- Encloses a card reader board behind the front panel of an outdoor charger, so that rain behind the panel can't reach it.
- All positions run from the centre of the card window on the panel's outer face, z inward.
- It is bonded to a polycarbonate flange, 152 × 56 mm, centred at x = 27, with its back at z = 5.
- The board measures 124 × 44 × 1.6 mm, is centred at x = 19 and has its front at z = 9.5. Parts on its back are up to 6 mm high.
- A metal lid lies behind at z = 20 and must not be touched.
- A round lead, 4.5 mm thick, leaves toward +x at about y = 12. Its bought silicone seal is 7 mm long and made for a 9 mm bore.
- Temperature −25 to 55 °C; no load but the seal's push. 4,000 a year.

Depth is the tight dimension: board and parts reach z = 17.1 and the lid starts at 20. The cap's room ends at 17.8 and its roof at 19.4. That leaves 0.7 mm over the parts, a 1.6 mm roof and 0.6 mm to the lid.

It is moulded in polycarbonate, like the flange, so the bonded joint sees little difference in expansion. The foot is 148 × 52 mm with 2 mm walls. The flange shows 2 mm all round, which gives the adhesive a ledge for its fillet. Inside, the board has 2 mm on three sides and about 18 mm at the lead's end, where the lead turns toward its exit.

The lead leaves through a neck 12 mm across and 9 mm long. Its 9 mm bore holds the whole 7 mm seal. A slide in the mould forms that end wall. The walls lean 1°, and the corners under the roof are rounded 0.8 mm.

CAD program (build123d, mm):

```python
"""Reader cap. Bonded all round to the window, it seals the reader in."""

import math
from build123d import *

DRAFT = 1
FINE_DRAFT = 0.6
ROOT_R = 0.8
PANEL_T = 3
READER_PLUG_Y = 12
READER_PLUG_Z = 13
CAP_X, CAP_L, CAP_W, CAP_FOOT, CAP_ROOF, CAP_TOP = 27, 148, 52, PANEL_T + 2, 17.8, 19.4
NECK_D = 12
NECK_BORE = 9
NECK_L = {"light": 30, "reader": 9}


def lean(height, draft=DRAFT):
    return abs(height) * math.tan(math.radians(draft))


def cut(shape):
    add(shape, mode=Mode.SUBTRACT)


def block(width, length, corner, z0, z1, draft=0, at=((0, 0),)):
    """Blocks that narrow by their draft from z0 to z1."""
    with BuildPart() as one:
        for z in (z0, z1):
            less = lean(z - z0, draft)
            with BuildSketch(Plane.XY.offset(z)) as outline:
                Rectangle(width - 2 * less, length - 2 * less)
                if corner:
                    fillet(outline.vertices(), corner - less)
        loft(ruled=True)
    return [Pos(*place) * one.part for place in at]


def post(d, z0, z1, draft=0, at=((0, 0),)):
    """Round bosses or holes that narrow by their draft from z0 to z1."""
    one = turned((0, z0), (d / 2, z0), (d / 2 - lean(z1 - z0, draft), z1), (0, z1))
    return [Pos(*place) * one for place in at]


def turned(*profile):
    with BuildPart() as part:
        with BuildSketch(Plane.XZ):
            Polygon(*profile, align=None)
        revolve()
    return part.part


def level(shape, z):
    """The edges that lie flat at this height."""
    return shape.edges().filter_by(lambda edge: all(abs((edge @ t).Z - z) < 0.01 for t in (0, 0.5, 1)))


def eased(shapes, radius, z):
    """Blocks made one, with their edges at this height rounded."""
    with BuildPart() as part:
        add(shapes)
        fillet(level(part, z), radius)
    return [part.part]


def moved(places, shapes):
    return [place * shape for place in places for shape in shapes]


CAP_NECK = Pos(CAP_X + CAP_L / 2, READER_PLUG_Y, READER_PLUG_Z) * Rot(0, 90, 0)


def cap_room():
    return eased(block(CAP_L - 4, CAP_W - 4, 2, CAP_FOOT, CAP_ROOF, DRAFT, [(CAP_X, 0)]), ROOT_R, CAP_ROOF)


with BuildPart() as part:
    add(block(CAP_L, CAP_W, 4, CAP_FOOT, CAP_TOP, DRAFT, [(CAP_X, 0)]) + moved([CAP_NECK], post(NECK_D, -1, NECK_L["reader"])))
    cut(cap_room())
    cut(moved([CAP_NECK], post(NECK_BORE, NECK_L["reader"], -3, FINE_DRAFT)))

result = part.part
```
